A robot shows its state on a display in its chest, and this pane covers it. People should read the display when it is lit and see only a dark surface when it is off.

Datum: the waist joint's centre; y back, z up.

- The pane continues the chest's outer skin, which curves both ways. On the middle line the skin lies at about y = -119 at z = 323 and y = -96 at z = 397.
- It fills the upper part of an opening 190 mm wide that ends at z = 397 with corners of 30 mm radius. Below z = 336 the opening's sides draw in on a radius of 40 mm, to a width of about 186 mm at z = 323.
- A camera ring, 48 mm across, is centred at z = 321. A grey trim fills the opening below z = 322.6.
- The display, 124 × 40 mm, is centred at z = 368, and its face lies at y = -88. A dark bezel lies against the pane's back and frames it.
- No screws may show.
- Quantity: 100 a year.

The pane has to be clear, dark and curved in two directions, and there are only 100 a year. A mould with polished faces doesn't pay at that number, and a flat sheet would stand off the skin. I print it in smoked clear resin and polish it, because layer lines would blur the text.

It is 1.5 mm thick. The bezel supports it everywhere but in front of the display, so it needn't be stiff by itself, and a thin pane of smoked resin dims the display less.

The lower edge is at z = 323, almost level with the camera's centre. The ring therefore cuts a half round out of that edge, and the joint with the trim, 0.4 mm wide, runs out on both sides of the ring instead of across the clear field. The half round is 48.2 mm across, for 0.1 mm of play. The sides and the top lie 0.4 mm inside the opening all along, which makes that gap as wide as the joint with the trim. At the opening's own size they would have no play, and a pane that is printed slightly large wouldn't go in; this one may come out up to 0.8 mm too wide. It is held by glue. Scratches are its weak point, and they can be polished out.

The part in build123d (millimetres):

```python
"""Chest window. The smoked pane, through which the display is read."""

import math
from bisect import bisect
from itertools import accumulate
from types import SimpleNamespace as Sizes
from build123d import *

SHOULDER_Z = 353
DRAFT = 0.8
PLANES = {"x": Plane.YZ, "y": Plane((0, 0, 0), (1, 0, 0), (0, -1, 0)), "z": Plane.XY}
X, Y, Z = Vector(1, 0, 0), Vector(0, 1, 0), Vector(0, 0, 1)
CUT, KEEP = Mode.SUBTRACT, Mode.INTERSECT
HOLES = []


def outline(corners):
    """A face in XY through corners (u, v) or (u, v, radius)."""
    ends = []
    for before, corner, after in zip([corners[-1], *corners], corners, [*corners[1:], corners[0]]):
        at, radius = Vector(*corner[:2]), corner[2] if len(corner) > 2 else 0
        a, b = (Vector(*before[:2]) - at).normalized(), (Vector(*after[:2]) - at).normalized()
        half = math.radians(a.get_angle(b)) / 2
        run = radius / math.tan(half)
        ends.append((at + a * run, at + (a + b).normalized() * (radius / math.sin(half) - radius) if radius else None, at + b * run))
    edges = []
    for (start, middle, end), following in zip(ends, [*ends[1:], ends[0]]):
        if middle is not None:
            edges.append(Edge.make_three_point_arc(start, middle, end))
        if (following[0] - end).length > 1e-6:
            edges.append(Edge.make_line(end, following[0]))
    return Face(Wire(edges))


def oblong(u0, u1, v0, v1, radius=0):
    return [(u0, v0, radius), (u1, v0, radius), (u1, v1, radius), (u0, v1, radius)]


def mirrored(half):
    """The corners of an outline that is symmetric about u = 0, from those of its right half."""
    return [*half, *((-u, *rest) for u, *rest in reversed(half) if u)]


def prism(axis, start, end, corners):
    """An outline drawn across an axis (x: y, z; y: x, z; z: x, y), from start to end along it."""
    way = {"x": X, "y": Y, "z": Z}[axis]
    return Solid.extrude((PLANES[axis] * outline(corners)).translate(way * start), way * (end - start))


def pad(axis, start, end, corners, mode=Mode.ADD):
    add(prism(axis, start, end, corners), mode=mode)


def drafted(axis, start, end, corners, draft=DRAFT, gap=0):
    """An outline at start that widens by the draft on its way to end; gap: how far it stays inside the corners' outline all round."""
    way = {"x": X, "y": Y, "z": Z}[axis]
    wide = outline(corners).outer_wire().offset_2d(abs(end - start) * math.tan(math.radians(draft)) - gap, kind=Kind.INTERSECTION)
    face, back = (PLANES[axis] * Face(wide)).translate(way * end), way * (start - end)
    return Solid.extrude_taper(face if face.normal_at().dot(back) > 0 else -face, back, draft)


def spun(profile):
    """A solid of revolution about z, from corners (radius, z)."""
    return Solid.revolve(PLANES["y"] * outline(profile), 360, Axis.Z)


def drill(mouths, way, *steps, lead=0, fit=False, tap=False):
    """Holes from each mouth along way, in steps of (diameter, depth); a fit is reamed or bored."""
    profile = [(0, 0), *([(steps[0][0] / 2 + lead, 0)] if lead else [])]
    for (d, depth), top in zip(steps, [lead, *(depth for _, depth in steps)]):
        profile += [(d / 2, top), (d / 2, depth)]
    hole = spun([*profile, (0, steps[-1][1])])
    add([Plane(Vector(mouth), z_dir=way) * hole for mouth in mouths], mode=CUT)
    HOLES.extend(Sizes(mouth=Vector(mouth), way=Vector(way).normalized(), steps=steps, lead=lead, fit=fit or bool(lead), tap=tap) for mouth in mouths)


LIMB = Plane((0, 0, 0), (0, 0, 1), (0, 1, 0))  # rows then read: z, x from and to, y from and to, fullness, y of the seam


def section(x, y0, y1, z0, z1, n, mid, slope, side):
    """The outline across X at x: y0 to y1 wide at height mid, z0 to z1 high. n: 2 an ellipse, 3 full, 6 nearly square; (above, below) if they differ. Both halves lean in from mid by slope, the draft."""
    y, half, edges = (y0 + y1) / 2, (y1 - y0) / 2, []
    for high, power in zip((z1 - mid, z0 - mid), n if isinstance(n, tuple) else (n, n)):
        if abs(high) < 1e-6:
            edges.append(Edge.make_line((x, y1, mid), (x, y0, mid)))
            continue
        lean = min(slope * abs(high), 0.6 * half)
        turns = [k * math.pi / 400 for k in range(401)]
        rise = [abs(math.sin(t)) ** (2 / power) if 0 < k < 400 else 0 for k, t in enumerate(turns)]
        fine = [Vector(x, y + (half - lean * r) * math.copysign(abs(math.cos(t)) ** (2 / power), math.cos(t)), mid + high * r) for t, r in zip(turns, rise)]
        run = [0, *accumulate((b - a).length for a, b in zip(fine, fine[1:]))]
        spots = [(bisect(run, s := run[-1] * k / 12) - 1, s) for k in range(1, 12)]
        points = [fine[0], *(fine[i] + (fine[i + 1] - fine[i]) * ((s - run[i]) / (run[i + 1] - run[i])) for i, s in spots), fine[-1]]
        ways = [Vector(0, -lean, way * high).normalized() * (run[-1] / 12) for way in (1, -1)]
        edges.append(Edge.make_spline(points, ways, parameters=list(range(13)), scale=False))
    return Wire([edges[side < 0], Edge.make_line((x, y0, mid), (x, y1, mid))] if side else edges)


def rounded(s, depth, how):
    """Rows that close the end s over depth: a "dome", a barrel about "y" or "z" (which narrows at its tip, for draft), or "flat" with an edge of that radius."""
    x, y0, y1, z0, z1, n, mid = s
    y, out = (y0 + y1) / 2, []
    for f in (0.12, 0.2, 0.3, 0.4, 0.5, 0.6, 0.7, 0.8, 0.87, 0.93, 0.97, 0.99, 1):
        fy, fz = {"dome": (f, f), "y": (1, f), "z": (f, 1 - (1 - f) ** 4 * 1.3), "flat": (1, 1)}[how]
        edge = abs(depth) * (1 - f) * (how == "flat")
        out.append((x + depth * (1 - math.sqrt(1 - f * f)), y + (y0 - y) * fy + edge, y + (y1 - y) * fy - edge, mid + (z0 - mid) * fz + edge, mid + (z1 - mid) * fz - edge, n, mid))
    return out


def even(rows):
    """Rows at even steps, on curves that pass through the given ones and never overshoot them: a loft through uneven sections bulges."""
    flat = [(*r[:5], *(r[5] if isinstance(r[5], tuple) else (r[5], r[5])), r[6]) for r in rows]
    steps = [math.hypot(b[0] - a[0], max(abs(v - u) for u, v in zip(a[1:5], b[1:5]))) for a, b in zip(flat, flat[1:])]
    rates = [[(v - u) / h for u, v in zip(a, b)] for a, b, h in zip(flat, flat[1:], steps)]
    slopes = [rates[0], *([2 * p * q / (p + q) if p * q > 0 else 0 for p, q in zip(a, b)] for a, b in zip(rates, rates[1:])), rates[-1]]
    out, count = [], min(max(round(sum(steps) / 15), 20), 40)
    for i in range(count):
        s, k = i * sum(steps) / (count - 1), 0
        while k < len(steps) - 1 and s > steps[k]:
            s, k = s - steps[k], k + 1
        t, h = s / steps[k], steps[k]
        r = [(1 + 2 * t) * (1 - t) ** 2 * a + t * (1 - t) ** 2 * h * p + t * t * (3 - 2 * t) * b + t * t * (t - 1) * h * q for a, b, p, q in zip(flat[k], flat[k + 1], slopes[k], slopes[k + 1])]
        out.append((*r[:5], (r[5], r[6]), r[7]))
    return out


def laid(rows, wall, start, end, past):
    rows = [(*r[:5], r[5] if len(r) > 5 else 2.5, r[6] if len(r) > 6 else (r[3] + r[4]) / 2) for r in rows]
    if wall:
        slope = lambda k, i: (rows[min(k + 1, len(rows) - 1)][i] - rows[max(k - 1, 0)][i]) / (rows[min(k + 1, len(rows) - 1)][0] - rows[max(k - 1, 0)][0])
        rows = [(r[0], *(r[i] + wall * math.hypot(1, slope(k, i)) * (1 if i % 2 else -1) for i in range(1, 5)), *r[5:]) for k, r in enumerate(rows)]
    for way, how in ((1, start), (-1, end)):
        first, rest = (rows[0], rows[1:]) if way > 0 else (rows[-1], rows[-2::-1])
        first = (first[0] + way * (wall if how else -past * bool(wall)), *first[1:])
        rows = ((rounded(first, way * max(how[0] - wall, 1), how[1]) if how else [first]) + rest)[::way]
    return even(rows)


def body(rows, wall=0.0, start=None, end=None, side=0, past=1.0, draft=0, at=LIMB):
    """A smooth solid along X through rows (x, y0, y1, z0, z1, n, mid); n and mid may be left off; mid = z0 (a flat bottom) is for solid bodies with square or dome ends only.
    start, end: (depth, "dome", "y", "z" or "flat") closes that end inside the first or last x, round or with an edge radius, and the next row lies further in than depth; None cuts it square and leaves it open.
    With wall: the room inside, which runs past an open end. side: 1 or -1 gives only what lies above or below mid; a room then reaches 1 past it, so that a half shell is the one less the other. at: where X, Y and Z lie."""
    rows = [(*r[:6], r[6] - side * bool(wall)) for r in laid(rows, wall, start, end, past)]
    near = [(rows[max(k - 1, 0)], rows[min(k + 1, len(rows) - 1)]) for k in range(len(rows))]
    steep = [min(math.hypot(1, max(abs(b[1] - a[1]), abs(b[2] - a[2])) / (b[0] - a[0])), 4) for a, b in near]
    return Solid.make_loft([at * section(*r, math.tan(math.radians(draft)) * s, side) for r, s in zip(rows, steep)])


FRONT, REAR = -1, 1


def form(rows, seam, gates=(), **ends):
    """A cover's outer body from rows (z, half width, front, back, fullness), split at y = seam. gates: (x, z) on the rim of the front and of the rear half, where it is moulded."""
    return Sizes(rows=[(z, -half, half, front, back, n, seam) for z, half, front, back, n in rows], seam=seam, gates=dict(zip((FRONT, REAR), gates)), ends=ends)


def skin(f, side, wall=0):
    """That half of the body, or of the room inside its wall; it reaches 1 past the seam."""
    return body([(*row[:6], f.seam - side) for row in f.rows], wall, side=side, draft=1, **f.ends)


CHEST_SEAM_Y = -18
TORSO = form([(35, 70, -84, 56, 3), (42, 86, -98, 57, 3.1), (56, 99, -106, 58, 3.2), (80, 107, -111, 58, 3.3), (134, 113, -116, 58, 3.4), (250, 122, -123, 58, 3.4), (320, 128, -120, 62, 3.4), (360, 135, -112, 66, 3.2),
              (443, 143, -96, 66, 2.9)], CHEST_SEAM_Y, [(53, 438), (121, 252)], end=(48, "dome"))
PANEL = mirrored([(50, 288, 90), (95, 312, 40), (95, 397, 30)])
LENS_Z = 321
LENS_D = 48
PANE = 1.5
PANE_LOW = LENS_Z + 2
PANE_GAP = 0.4  # to the opening's sides and top, as wide as the joint with the trim
thickness = PANE
low = PANE_LOW
high = SHOULDER_Z + 60

with BuildPart() as part:
    add(skin(TORSO, FRONT))
    add(skin(TORSO, FRONT, thickness), mode=CUT)
    add(drafted("y", -70, -140, PANEL, gap=PANE_GAP), mode=KEEP)
    drill([(0, -140, LENS_Z)], Y, (LENS_D + 0.2, 60))
    pad("z", low, high, oblong(-140, 140, -140, 0), KEEP)

result = part.part
```
